Two short pivots, 600,000 a year in all, let a nylon stabiliser bar teeter 15 degrees each way on the rotor hub of a toy helicopter. Measured outward from the mast axis, a 1 mm shaft spins in the middle and must never be touched, the hub's wall has a 1.06 mm hole from 0.53 to 1.41 mm, and the bar's side has a 0.96 mm bore from 1.48 to 2.75 mm, open to the outside. If the bar strikes something, the motor's 7 mN m reaches it through both pivots, about 3.2 N on each.

The danger is a pin pushed too far, onto the spinning shaft. A head settles that: 1.5 mm across and 0.3 mm thick, it lands on the bar's outer face. The 2 mm shank then ends 0.75 mm from the axis, which leaves 0.25 mm to the shaft without any gauge at assembly.

Cold heading from stainless wire makes head and shank in one stroke, cheaply at this number, and the pins won't rust.

The shank is 1 mm in diameter. Under the head a short knurl bites into the bar's bore, and the smooth end turns in the hub with 0.06 mm of play. It reaches 0.66 mm into the hub's wall, so a blow of 3.2 N presses on the nylon with about 5 MPa. A small chamfer starts the pin in its hole.

The model, in build123d:

```python
"""Lower bar pin."""

import functools
from build123d import *

bar_pin_d = 1
stub_pin_l = 2
stub_pin_head = (1.5, 0.3)
BASE = (Align.CENTER, Align.CENTER, Align.MIN)


def level(z):
    return Plane.XY.offset(z)


def circles(plane, centres, d):
    with BuildSketch(plane) as sketch:
        with Locations(*centres):
            Circle(d / 2)
    return sketch.sketch


@functools.cache
def make_lower_bar_pin():
    """Knurled in the bar; the knurl isn't drawn. Its head stops it 0.25 short of the shaft, which runs through the lower hub.

    z counts outward from the pin's inner end, which lies 0.75 from the mast axis.
    """
    with BuildPart() as part:
        Cylinder(bar_pin_d / 2, stub_pin_l, align=BASE)
        chamfer(part.edges().sort_by(Axis.Z)[0], bar_pin_d / 10)
        extrude(circles(level(stub_pin_l), [(0, 0)], stub_pin_head[0]), stub_pin_head[1])
    return part.part


result = make_lower_bar_pin()
```
